This mast carries a weather station and two cameras above an uncrewed boat. Heights are from the deck.

- Its foot rests at 52 mm, in a socket whose mouth is at 92 mm.
- The cameras' clamps, 40 mm tall, are centred at 410 mm facing port and 482 mm facing starboard. Each has a 5.7 mm locating peg that reaches 3 mm into the mast.
- A sensor adapter slips 25 mm over the top end.
- The weather station's lead, 4.5 mm thick, comes down inside.

Socket, adapter and clamps can be bored to suit. Seas break over the boat at 3 m/s, a pressure of 4.6 kPa. On the fittings this makes about 25 N m at the socket's mouth; the mast's own share comes on top. Salt air, two a year.

Stock tube does this job with a saw cut and two holes. I take 6061-T6, 25 mm across with a 3 mm wall, painted.

The sea's pressure on 430 mm of bare tube adds about 11 N m, so the socket's mouth sees some 36 N m. The section modulus is 1,022 mm³, which gives 35 MPa, far below yield. The 19 mm bore leaves ample room for the sensor's lead.

Length follows from what is stacked on it. The upper clamp ends at 502 mm and the adapter needs 25 mm of tube. At 496 mm long, the mast ends 548 mm above the deck and leaves 21 mm between clamp and adapter.

Two 6 mm holes, 358 and 430 mm from the foot, take the clamps' pegs. They go through one wall only, on opposite sides, so that each camera is locked in height and direction. Both lie high up, where bending is small.

The model, in CadQuery:

```python
"""Mast. z runs up from its foot, which is 52 mm above the deck; port is toward -y."""

import cadquery as cq

BRIDGE_H = 40
SOCKET_FLOOR = 12
MAST_D = 25
MAST_WALL = 3
MAST_L = 496
CAMERAS = [(410, 0), (482, 180)]  # height above the deck, and turn from facing to port
PEG_D = 6


def peg_hole(h, turn):
    """A cutter from the mast's axis out through one wall."""
    return (
        cq.Workplane("XZ", origin=(0, 0, h - BRIDGE_H - SOCKET_FLOOR))
        .circle(PEG_D / 2)
        .extrude(MAST_D)
        .rotate((0, 0, 0), (0, 0, 1), turn)
    )


mast = cq.Workplane("XY").circle(MAST_D / 2).circle(MAST_D / 2 - MAST_WALL).extrude(MAST_L)
for h, turn in CAMERAS:
    mast = mast.cut(peg_hole(h, turn))

result = mast
```
